The ram lifts a round table top and lets it turn. 300 a year, indoors, in hydraulic oil at 1.9 MPa under the rated load.

Measure up from its lower end.

- A rubber foot, 22.6 mm across and 8 mm thick, stands 3 mm proud of the end.
- A guide ring, 28 mm bore, sits from 5 to 15 mm, held by a circlip below.
- Above that the ram runs in a 30 mm bush and a 30 mm slipper seal.
- The bracket's socket starts at 369 mm: a 1:20 taper, 44 mm deep, drawn on by an M8 bolt from above. A 6 mm cross pin at 375 mm stops it turning.

At full height more pumping must do nothing: oil has to escape past the seal to a drain above it. The oil chamber's roof is then level with 17 mm, and the seal covers 20 to 24 mm.

Worst load: 1,330 N down, with 274 N·m of bending at the bush.

Bending sets the strength: 274 N·m / 2,630 mm³ = 104 MPa at the bush. At the cross-pin hole it would be about 165 MPa, even if the ram there carried the whole moment. C45 is enough. The bar is turned, drilled and ground, then hard-chromed 25 µm thick for the seal and the bush.

It is 410 mm long. The taper takes up the last 41 mm, which leaves 3 mm in the socket for drawing it tight.

The escape path is inside the ram. Two 1.5 mm cross holes, at 17 and 23 mm, meet an 8 mm duct drilled up from the lower end, and the rubber foot closes the duct. The lower hole opens at the chamber's roof, so air leaves first. The upper one lies in a relief 0.3 mm deep with 15° ramps, so its edge never touches the seal, and the relief leads the oil out above it.

CAD program (CadQuery, mm):

```python
"""Ram. At full height the bypass bridges the pressure seal. Its inlet is then at the chamber's roof, so air drains first, then oil."""

from math import radians, tan
import cadquery as cq

TAPER = 1 / 20
TAPER_L = 41
ROLL_PIN_D = 6
ROLL_PIN_UP = 6
RAM_D = 30
RAM_L, RAM_CLIP_TOP, CHROME = 410, 5, 0.025
RAM_END_D = 28
RING_L = 10
BYPASS_D, BYPASS_IN, BYPASS_OUT, DUCT_D, DUCT_L = 1.5, 17, 23, 8, 24
BAND_W, BAND_DEPTH, BAND_SLOPE = 2, 0.3, 15  # a polished relief that keeps the outlet's edge off the seal
FOOT_D = 22
FOOT_IN = 5
PLAY = 0.04
LEAD = 1
TAPPED = {8: (6.8, 20, 24)}  # core drill, thread depth, drill depth
CIRCLIPS = {RAM_END_D: (26.6, 1.5)}  # DIN 471: groove, thickness
RAM_FIT = RAM_D - PLAY - 2 * CHROME
RAM_END_FIT = RAM_END_D - PLAY
TAPER_TIP = RAM_FIT - TAPER * TAPER_L
RAM_END_L, BAND_RAMP = RAM_CLIP_TOP + RING_L, BAND_DEPTH / tan(radians(BAND_SLOPE))


def turned(outline):
    """A half section of (diameter, height) corners, revolved about z."""
    return cq.Workplane("XZ").polyline([(d / 2, z) for d, z in outline]).close().revolve(360, (0, 0, 0), (0, 1, 0))


def groove(d, floor_d, middle, width):
    """Corners of a groove in an outline that rises."""
    return [(d, middle - width / 2), (floor_d, middle - width / 2), (floor_d, middle + width / 2), (d, middle + width / 2)]


def clip_groove(d, top):
    floor_d, t = CIRCLIPS[round(d)]
    return groove(d, floor_d, top - (t + 0.1) / 2, t + 0.1)


def band(d):
    """Corners of the relief round the bypass outlet, on a ram of this diameter."""
    low, high, floor_d = BYPASS_OUT - BAND_W / 2, BYPASS_OUT + BAND_W / 2, d - 2 * BAND_DEPTH
    return [(d, low - BAND_RAMP), (floor_d, low), (floor_d, high), (d, high + BAND_RAMP)]


ram = turned([(0, 0), (RAM_END_FIT - 2 * LEAD, 0), (RAM_END_FIT, LEAD), *clip_groove(RAM_END_FIT, RAM_CLIP_TOP), (RAM_END_FIT, RAM_END_L),
              (RAM_FIT, RAM_END_L), *band(RAM_FIT), (RAM_FIT, RAM_L - TAPER_L), (TAPER_TIP, RAM_L), (0, RAM_L)])
ram = ram.faces(">Z").edges().chamfer(LEAD)
ram = ram.faces("<Z").workplane(origin=(0, 0, 0)).cboreHole(DUCT_D, FOOT_D, FOOT_IN, DUCT_L)

bypass = cq.Workplane("YZ").pushPoints([(0, BYPASS_IN), (0, BYPASS_OUT)]).circle(BYPASS_D / 2).extrude(RAM_D / 2)
ram = ram.cut(bypass)

pin_z = RAM_L - TAPER_L + ROLL_PIN_UP
ram = ram.cut(cq.Workplane("XZ", origin=(0, 0, pin_z)).circle(ROLL_PIN_D / 2).extrude(RAM_D / 2, both=True))
for s in (-1, 1):
    # A chamfer on the mouth of each hole.
    bevel = cq.Solid.makeCone(ROLL_PIN_D / 2 + LEAD, ROLL_PIN_D / 2, LEAD,
                              pnt=cq.Vector(0, s * RAM_D / 2, pin_z), dir=cq.Vector(0, -s, 0))
    ram = ram.cut(cq.Workplane(obj=bevel))

core, thread, drilled = TAPPED[8]
ram = ram.faces(">Z").workplane(origin=(0, 0, RAM_L)).cboreHole(core, 8, thread, drilled)

result = ram
```
